A trailing link carries the rover's fifth wheel and swings through 69° on a fixed bracket. I need the pivot between the two.

Start at the link's wheel-side face. The link is 7 mm thick with an 8.0 mm hole. Next comes the bracket, 14 mm thick, with a plastic bush of 8 mm bore in each end. Each bush has a 1 mm flange, and the link lies against the first. The pivot must turn with the link and run in the bushes. The link may neither clamp nor rattle sideways.

The worst load comes when the link stands on its end stop with half the rover's weight on the wheel: about 550 N across the pivot, and 2.8 N m of bending at the link's face. A shelf lies 11 mm above the axis; both ends are otherwise free. It works in dry sand, must not rust and must come apart for service. Two a year.

Bending governs. At 8 mm the section modulus is about 49 mm³, so 2.8 N m gives 57 MPa, low for stainless 303. That steel turns well and doesn't rust beside the bushes.

The first 6.5 mm measure 8.03 mm and press into the link's hole, so pin and link turn as one. The rest is 7.95 mm and runs freely in the bushes. A 12 mm head, 2 mm thick, stops the pin against the link.

The running part ends in a shoulder at 23.15 mm. Link, bracket and two flanges add up to 23.0, so a washer tightened against the shoulder leaves 0.15 mm of end play. A link and a bracket each 0.1 mm too thick would use that up, so measure the stack first and turn the shoulder 0.15 mm beyond it. Beyond it comes a 4.6 mm undercut as long as the washer is thick, then an M6 thread for a lock nut. Washer and nut stay within about 6 mm of the axis, clear of the shelf.

Tighten the nut to 2.5 N m at most. The usual 10 N m for M6 would pull the undercut's 16.6 mm² with about 8.3 kN, or 500 MPa, and 303 yields at about 240.

The thread reaches 9.9 mm beyond the washer, its last 0.7 mm chamfered. An M6 lock nut to ISO 7040 is up to 8 mm high, so at least 1.2 mm of full thread stands out of the nylon ring. A threaded end 2 mm shorter would reach only 7.9 mm and not pass right through the ring; there is room at that end for the longer one.

CAD program (build123d, mm):

```python
"""Link pin. Pressed into the link; its M6 end takes a washer and a lock nut against the shoulder."""

from build123d import *

LEAD = 0.4  # lead-in chamfers
LEG_T = 7
PIN_D = 8
BUSH = (10, 15, 4.5, 1)
BRACKET_T = 14


def half_section(*corners):
    """A turned piece's section from (diameter, z) corners; a third number chamfers that corner."""
    points, spots = [], [Vector(c[0] / 2, c[1]) for c in corners]
    for k, (corner, spot) in enumerate(zip(corners, spots)):
        points += [spot + (other - spot).normalized() * corner[2] for other in (spots[k - 1], spots[(k + 1) % len(spots)])] if len(corner) > 2 else [spot]
    with BuildSketch(Plane.XZ) as section:
        with BuildLine():
            Polyline(points, close=True)
        make_face()
    return section.sketch


PIN_SHOULDER = LEG_T + BRACKET_T + 2 * BUSH[3] + 0.15

with BuildPart() as pin:
    revolve(half_section((0, -2), (12, -2, LEAD), (12, 0), (PIN_D + 0.03, 0), (PIN_D + 0.03, LEG_T - 0.5), (PIN_D - 0.05, LEG_T), (PIN_D - 0.05, PIN_SHOULDER), (4.6, PIN_SHOULDER),
                         (4.6, PIN_SHOULDER + 1.6), (6, PIN_SHOULDER + 1.6), (6, PIN_SHOULDER + 11.5, 0.7), (0, PIN_SHOULDER + 11.5)), Axis.Z)

result = pin.part
```
